Join an 86 mm stepper motor to the 57 mm square end face of a bearing bracket, in line with a ball screw. With the datum on the screw's axis at that face, the bracket offers a register 38.2 mm wide and 2.5 deep and four M4 through-holes at (±23, ±9), and its 30 mm coupling lies inside, where the motor's hub ends 12.7 mm deep with a soft spider behind it; the motor has M5 holes on a 69.6 mm square, a 73 mm pilot 1.6 high and a 14 mm shaft 32 long. It weighs 2.8 kg, hangs freely and gives up to 4.5 N m, and 150 plates are needed a year.

The shaft's length settles the thickness. It may enter the bracket by 12.7 mm at most before it meets the spider, so the plate must be at least 32 - 12.7 = 19.3 mm thick. At 20 mm the shaft stops 0.7 mm short and fills the hub.

I mill it from 6061, 86 mm square like the motor. One side has a 73.1 mm recess for the motor's pilot; the other has a 38.1 mm spigot, 2 mm high, for the bracket. Together they centre the motor on the screw. A 33 mm bore clears the coupling by 1.5 mm all round.

Long M4 screws pass through plate and bracket. Their heads sit in counterbores 7 mm deep, just under the pilot recess, so the motor covers them. At full torque each carries 4.5 / (4 x 0.0247) = 46 N. The motor screws into M5 threads in the plate's corners.

CAD program (CadQuery, mm):

```python
"""Motor plate."""

import cadquery as cq

BOTH = (-1, 1)
CLEARANCE = {2: 2.4, 3: 3.4, 4: 4.5, 5: 5.5}
COUNTERBORE = {3: 6.5, 4: 8, 5: 9.5}
LEAD_IN = 0.5
NEMA34 = (86, 69.6, 73, 5)
NEMA23 = (57, 47.14, 38.1, 4)
BRACKET_HOLES = [(i * 23, j * 9) for i in BOTH for j in BOTH]
COUPLING_ROOM = 33
MOTOR_PLATE_T = 20
MOTOR_PLATE_GRIP = 13


def make_motor_plate():
    frame, square, pilot, screw = NEMA34
    plate = (
        cq.Workplane("XY")
        .box(frame, frame, MOTOR_PLATE_T, centered=(True, True, False))
        .edges("|Z")
        .fillet(5)
    )
    plate = plate.union(cq.Workplane("XY").circle(NEMA23[2] / 2).extrude(-2))

    # A bore that locates something, with its lead-in.
    plate = (
        plate.faces(">Z")
        .workplane(origin=(0, 0, MOTOR_PLATE_T))
        .tag("top")
        .hole(pilot + 0.1, 2.5)
        .faces(">Z")
        .edges(cq.selectors.RadiusNthSelector(-1))
        .chamfer(LEAD_IN)
    )

    return (
        plate.workplaneFromTagged("top")
        .hole(COUPLING_ROOM)
        .workplaneFromTagged("top")
        .pushPoints(BRACKET_HOLES)
        .cboreHole(CLEARANCE[4], COUNTERBORE[4], MOTOR_PLATE_T - MOTOR_PLATE_GRIP)
        .workplaneFromTagged("top")
        .rarray(square, square, 2, 2)
        .hole(screw)
    )


result = make_motor_plate()
```
